Please design the strip that lies under the ridge of a kiosk roof and backs the weld there. Two roof sheets, 1.5 mm thick, fall away at 16.5 degrees to either side, and their lower edges meet along the ridge line. The joint has to be rain-tight over its full length.

The strip runs between two gable sheets whose inner faces are 2996 mm apart. The roof sheets, and the joint with them, run on 42 mm past those faces at each end. Two partitions cross the kiosk beneath it. Their tops are cut flat 22 mm below the ridge line, out to 75 mm on either side, and the strip should pass over them.

Snow of 1.5 kPa on half of each 520 mm bay beside the ridge gives 1.5 x 0.52 = 0.78 kN a metre. The two sheets, once joined as a V, carry that to the gables. Plan for 120 a year, standing outdoors for the kiosk's life.

A weld between two 1.5 mm edges burns through easily, and here it must also keep rain out. The strip puts metal behind it: S235 sheet 3 mm thick, twice the roof's own thickness, laser-cut and folded once along its middle.

Each leg falls at 16.5 degrees, so the upper faces lie against the undersides of both sheets. The strip is 2996 mm long and reaches from gable to gable, where it is welded as well. It does not back the last 42 mm of the joint at each end, so a copper bar must be held under the overhang while that is welded.

The legs are 60 mm long. That gives each sheet a broad seat, and the lower edges end 20 mm below the ridge line, 2 mm above the partitions' flat tops. Legs of 70 mm would strike them. Because the strip passes over both partitions, it needs no notches and goes in as one piece.

CAD program (build123d, mm):

```python
"""Ridge strip."""

import math
from build123d import *

LENGTH = 3000
SKIN = 2
PLATE = 3
PITCH = 16.5
RIDGE_W = 60
SIDES = (-1, 1)


def polar(radius, angle, about=(0, 0)):
    return (about[0] + radius * math.cos(math.radians(angle)), about[1] + radius * math.sin(math.radians(angle)))


def strip(line, thick, radius=None):
    """The section of a folded strip about its middle line; the inside radius (or a list of them) is one thickness unless given."""
    radii = radius if isinstance(radius, list) else [radius or thick] * len(line)
    points = [Vector(p) for p in line]
    ways = [(b - a).normalized() for a, b in zip(points, points[1:])]
    edges, ends = [], []
    for side in SIDES:
        out = [Vector(-w.Y, w.X) * side * thick / 2 for w in ways]
        last = points[0] + out[0]
        ends.append((last, points[-1] + out[-1]))
        for k, corner in enumerate(points[1:-1]):
            back = (radii[k] + thick / 2) * math.tan(math.radians(ways[k].get_angle(ways[k + 1])) / 2)
            start, end = corner - ways[k] * back + out[k], corner + ways[k + 1] * back + out[k + 1]
            if (start - last).length > 1e-6:
                edges.append(Edge.make_line(last, start))
            edges.append(Edge.make_tangent_arc(start, ways[k], end))
            last = end
        edges.append(Edge.make_line(last, ends[-1][1]))
    return Face(Wire(edges + [Edge.make_line(a, b) for a, b in zip(*ends)]))


def fold(plane, line, thick, width, radius=None):
    """A folded strip whose section lies in the plane, half its width to each side."""
    extrude(plane * strip(line, thick, radius), amount=width / 2, both=True)


apex = (0, -PLATE / 2 / math.cos(math.radians(PITCH)))
with BuildPart() as part:
    fold(Plane.XZ, [polar(RIDGE_W, 180 + PITCH, apex), apex, polar(RIDGE_W, -PITCH, apex)], PLATE, LENGTH - 2 * SKIN)

result = part.part
```
